When a delivery robot drops off a sill, its battery must not jump; this part holds it down with up to 60 N and stays in place while the pack is changed from below. Heights count from the top of the chassis plate, and lengths from the pack's centre. The pack is 180 mm long, and its top lies at 72.2 mm. A foam pad of 28 x 150 mm, 6 mm thick when free, is to be squeezed to 4.2 mm on it. M4 threads lie in the plate on the centre line, 105 mm before and behind. The pack's plugs begin 29 mm to one side of that line. A shaft crosses with its underside at 104 mm, and an electronics case begins 115 mm in front. The yearly number is 1,000.

This is a bridge over the pack, loaded upward. I bend it from one strip of 1.9 mm steel: two feet, two legs and a top.

The underside of the top lies 76.4 mm above the plate. That leaves 4.2 mm over the pack and squeezes the foam by 30%, which takes up differences in pack height and stops rattle.

The strip is 30 mm wide. It covers the 28 mm pad and stays 14 mm clear of the plugs. With 60 N spread over the pad's 150 mm, midway in the 184 mm between the legs, the moment is at most 60 x (184/4 - 150/8) = 1,640 N mm, or 1.64 N m. Divided by 30 x 1.9²/6 = 18 mm³, that is 91 MPa, safe for DC01.

The legs leave 2 mm at each end of the pack, so it rises between them freely. The feet end 113 mm from the middle, 2 mm short of the electronics case. One M4 screw holds each foot. The finish is zinc.

The part in CadQuery (millimetres):

```python
"""Battery strap. z counts from the floor, and the top of the chassis plate lies at CHASSIS_TOP; y counts to the rear from the pack's centre."""

import cadquery as cq

SHEET_T = 1.9
PLATE_T = 4.76
BEND_R = 2
CLEAR = {3: 3.4, 4: 4.5, 5: 5.5, 6: 6.6, 8: 9}  # clearance holes, ISO 273 medium
CHASSIS_Z = 85
CHASSIS_TOP = CHASSIS_Z + PLATE_T
BATTERY, BATTERY_Z = (160, 180, 120), 42
FOAM_T = 6
FOAM_SQUEEZE = 0.3
STRAP_Z = BATTERY_Z + BATTERY[2] + FOAM_T * (1 - FOAM_SQUEEZE)
STRAP_SCREWS = [(0, -105), (0, 105)]

y, z = BATTERY[1] / 2 + BEND_R, STRAP_Z
strap = (
    cq.Workplane("YZ")
    .polyline([
        (-113, CHASSIS_TOP),
        (-y, CHASSIS_TOP),
        (-y, z),
        (y, z),
        (y, CHASSIS_TOP),
        (113, CHASSIS_TOP),
        (113, CHASSIS_TOP + SHEET_T),
        (y + SHEET_T, CHASSIS_TOP + SHEET_T),
        (y + SHEET_T, z + SHEET_T),
        (-y - SHEET_T, z + SHEET_T),
        (-y - SHEET_T, CHASSIS_TOP + SHEET_T),
        (-113, CHASSIS_TOP + SHEET_T),
    ])
    .close()
    .extrude(15, both=True)
    # inside of the bends, then outside
    .edges("|X and (not (<Z or >Z or <Y or >Y))")
    .fillet(BEND_R)
    .edges("|X and (<Z or >Z) and (not (<Y or >Y))")
    .fillet(BEND_R + SHEET_T)
)

holes = (
    cq.Workplane("XY", origin=(0, 0, CHASSIS_TOP))
    .pushPoints(STRAP_SCREWS)
    .circle(CLEAR[4] / 2)
    .extrude(SHEET_T)
)

result = strap.cut(holes)
```
